A 35 mm faucet cartridge has to work on a valve body whose pocket is only 30 mm wide. Design what goes between. Distances run back from the cartridge's underside; x is right and y up from its axis.

- Cartridge: three 7 mm ports at (±7.6, -4.4) and (0, 8.75), each with a face seal 9.84 mm across. Two pegs, 4 mm across and 3 mm long, at (±11.2, 6.5), carry the lever's torque.
- Body: neck front at 4.2, pocket floor at 12.5, hot and cold ports in line with the lower two. Notches 7 mm wide, at 50 and 130 degrees from x near the pocket's wall, reach just past 15.
- The third port empties into the pocket, closed by a 26 x 2 O-ring.
- A nut of 35.3 mm bore surrounds it and clamps the stack.
- A figure-eight seal, 3 mm thick with 10 mm lobes, seals hot and cold at the floor.
- 16 bar test, 70 °C, 5 L/min; 30,000 a year.

Hot water, steady clamping and mains pressure together rule out soft plastics, which would creep and slacken the seals. PPS with 40% glass holds its shape, and moulding forms all the ports and keys in one shot.

A 35 mm flange, 4.2 mm thick, sits between cartridge and neck. Below it a 29.8 mm spigot enters the pocket. Its groove squeezes the O-ring by 20%, and side slides form it.

The spigot is hollow, to keep the walls even. Two tubes cross it to the pocket's floor for hot and cold. The third port opens into the hollow. The ports taper from 6 mm, the two long ones to 5.7 mm, so 5 L/min runs at 3.3 m/s at most, and their mouths widen to meet the cartridge's.

The figure-eight recess is 2.35 mm deep, which squeezes the 3 mm seal by 22%. Two legs 7 mm wide reach into the notches and pass on the torque that arrives through the peg holes.

CAD program (CadQuery, mm):

```python
"""Adapter. z is 0 at the cartridge's underside and points to the cartridge, so distances back from it are negative."""

import math
import cadquery as cq

BODY_Z = -32  # the valve body's face behind its neck, from the tiles on the wall; the legs end level with it
LEAD_IN = 0.3
ADAPTER_RING = (26, 2)
GROOVE_DEPTH, GROOVE_WIDTH = 0.8, 1.4  # times the cord
CARTRIDGE_D = 35
POST_PIVOT = 30
CARTRIDGE_PORT, PORT_R = 7, 8.75
PEG_X, PEG_Y, PEG_D, PEG_L = 11.2, 6.5, 4, 3
PIVOT_Z = 13  # from the tiles
CARTRIDGE_Z = PIVOT_Z - POST_PIVOT
POCKET_D, SPIGOT_D, SPIGOT_BORE, SPIGOT_END = 30, 29.8, 24, -10
FLANGE_T, GATE_FLAT, ADAPTER_RING_Z, ADAPTER_DRAFT = 4.2, 0.8, -6.8, 0.7
ADAPTER_PORT, TUBE_D, WEB_W, ADAPTER_END = 6, 11.8, 4.4, -12.5
LEG_W, LEG_ANGLE, LEG_END = 7, 50, BODY_Z - CARTRIDGE_Z
EIGHT_SEAT_D, EIGHT_CHANNEL = 9.6, 2.3
EIGHT_RECESS = 2.35


def tan(degrees):
    return math.tan(math.radians(degrees))


def groove_d(ring, seat_d):
    """The floor of a shaft's groove, whose O-ring seals in a bore of seat_d."""
    return seat_d - 2 * GROOVE_DEPTH * ring[1]


INLETS = [(side * PORT_R * math.cos(math.radians(30)), -PORT_R / 2) for side in (-1, 1)]  # hot, cold
PEGS = [(-PEG_X, PEG_Y), (PEG_X, PEG_Y)]


def turned(*points):
    """A solid of revolution about z, from an outline of (diameter, z) points."""
    return cq.Workplane("XZ").polyline([(d / 2, z) for d, z in points]).close().revolve()


def groove(ring, seat_d, z):
    floor, half = groove_d(ring, seat_d), GROOVE_WIDTH * ring[1] / 2
    return turned((floor, z - half), (seat_d + 1, z - half), (seat_d + 1, z + half), (floor, z + half))


def figure_eight(d, bridge, z, height, draft=0):
    """Two round bars on the inlets and the bridge between them, narrowing from z by the draft."""
    shrink = 2 * abs(height) * tan(draft)
    bar = turned((0, z), (d, z), (d - shrink, z + height), (0, z + height))
    eight = (
        cq.Workplane("XY", origin=(0, INLETS[0][1], z))
        .rect(2 * INLETS[1][0], bridge)
        .workplane(offset=height)
        .rect(2 * INLETS[1][0], bridge - shrink)
        .loft(ruled=True)
    )
    for x, y in INLETS:
        eight = eight.union(bar.translate((x, y, 0)))
    return eight


floor_d = SPIGOT_BORE + 2 * (SPIGOT_END + FLANGE_T) * tan(ADAPTER_DRAFT)
adapter = turned(
    (0, 0), (CARTRIDGE_D, 0), (CARTRIDGE_D, -FLANGE_T), (SPIGOT_D, -FLANGE_T), (SPIGOT_D, SPIGOT_END + LEAD_IN),
    (SPIGOT_D - LEAD_IN, SPIGOT_END), (SPIGOT_BORE, SPIGOT_END), (floor_d, -FLANGE_T), (0, -FLANGE_T),
)
adapter = adapter.edges(cq.selectors.RadiusNthSelector(0)).fillet(1)

# a flat for the gate
adapter = adapter.cut(
    cq.Workplane("XY").box(CARTRIDGE_D, 2 * GATE_FLAT, 3 * FLANGE_T).translate((0, CARTRIDGE_D / 2, 0))
)

# the hot and cold tubes
adapter = adapter.union(figure_eight(TUBE_D, WEB_W, -FLANGE_T, ADAPTER_END + FLANGE_T, ADAPTER_DRAFT))

# two legs key it in the pocket's floor
leg_shrink = 2 * (SPIGOT_END - LEG_END) * tan(ADAPTER_DRAFT)
leg_ring = turned(
    (SPIGOT_BORE, SPIGOT_END),
    (SPIGOT_D - 2 * LEAD_IN, SPIGOT_END),
    (SPIGOT_D - 2 * LEAD_IN - leg_shrink, LEG_END),
    (SPIGOT_BORE + leg_shrink, LEG_END),
)
leg = (
    cq.Workplane("XY", origin=(SPIGOT_D / 2, 0, SPIGOT_END))
    .rect(LEG_W, LEG_W)
    .workplane(offset=LEG_END - SPIGOT_END)
    .rect(LEG_W - leg_shrink, LEG_W - leg_shrink)
    .loft(ruled=True)
    .intersect(leg_ring)
)
for angle in (LEG_ANGLE, 180 - LEG_ANGLE):
    adapter = adapter.union(leg.rotate((0, 0, 0), (0, 0, 1), angle))

adapter = adapter.cut(groove(ADAPTER_RING, POCKET_D, ADAPTER_RING_Z))
adapter = adapter.cut(figure_eight(EIGHT_SEAT_D, EIGHT_CHANNEL, ADAPTER_END, EIGHT_RECESS))

port = turned(
    (0, 0), (ADAPTER_PORT, 0), (ADAPTER_PORT + 2 * ADAPTER_END * tan(ADAPTER_DRAFT), ADAPTER_END), (0, ADAPTER_END)
)
mouth = turned((0, 0), (CARTRIDGE_PORT, 0), (ADAPTER_PORT - 1, -2), (0, -2))  # the mouths match the cartridge's ports
for angle in (90, 210, 330):
    place = (PORT_R * math.cos(math.radians(angle)), PORT_R * math.sin(math.radians(angle)), 0)
    adapter = adapter.cut(port.translate(place)).cut(mouth.translate(place))

adapter = adapter.cut(cq.Workplane("XY").pushPoints(PEGS).circle(PEG_D / 2 + 0.1).extrude(-(PEG_L + 0.2)))

result = adapter
```
